A long rod beside the upper arm of a palletizing robot keeps the gripper level. It has a cast steel eye at each end, and the eyes' centres are 1,350 mm apart; this piece joins them. Each eye offers a flat end face, 52 × 44 mm, 58 mm from its centre. The rod is pulled and pushed along its length only, with up to 16 kN either way in an emergency stop, and it swings with the arm, so weight counts. It is hosed nightly. 400 are needed each year.

A slender strut fails by buckling long before it is crushed, so the metal belongs far from the axis. I take S355 tube, 36 mm outside with 4 mm walls. Its section is 402 mm², and 16 kN gives only 40 MPa. Over the full 1,350 mm between pins it buckles at π² × 210,000 × 52,300 / 1,350² = 59 kN, more than three times the load. A solid bar of the same weight would be 22.6 mm thick and buckle at 14.6 kN, below the load.

On the eye's 44 mm side the tube leaves a 4 mm ledge, which gives the weld a seat all round. The 4 mm wall suits that weld too.

The length is 1,350 − 2 × 58 = 1,234 mm, sawn square. It needs no fine tolerance if the eyes are bored after welding, since the boring then sets the rod's length.

The model, in FreeCAD:

```python
"""Upper rod tube."""

import FreeCAD as App
import Part
from FreeCAD import Vector

UPPER_ARM = 1350
EYE_NECK = 58
LEVEL_TUBE = (36, 4)


def sleeve(inner, outer, z0, z1):
    base = Vector(0, 0, z0)
    return Part.makeCylinder(outer, z1 - z0, base).cut(Part.makeCylinder(inner, z1 - z0, base))


span = UPPER_ARM

result = sleeve(LEVEL_TUBE[0] / 2 - LEVEL_TUBE[1], LEVEL_TUBE[0] / 2, EYE_NECK, span - EYE_NECK)
Part.show(result)
```
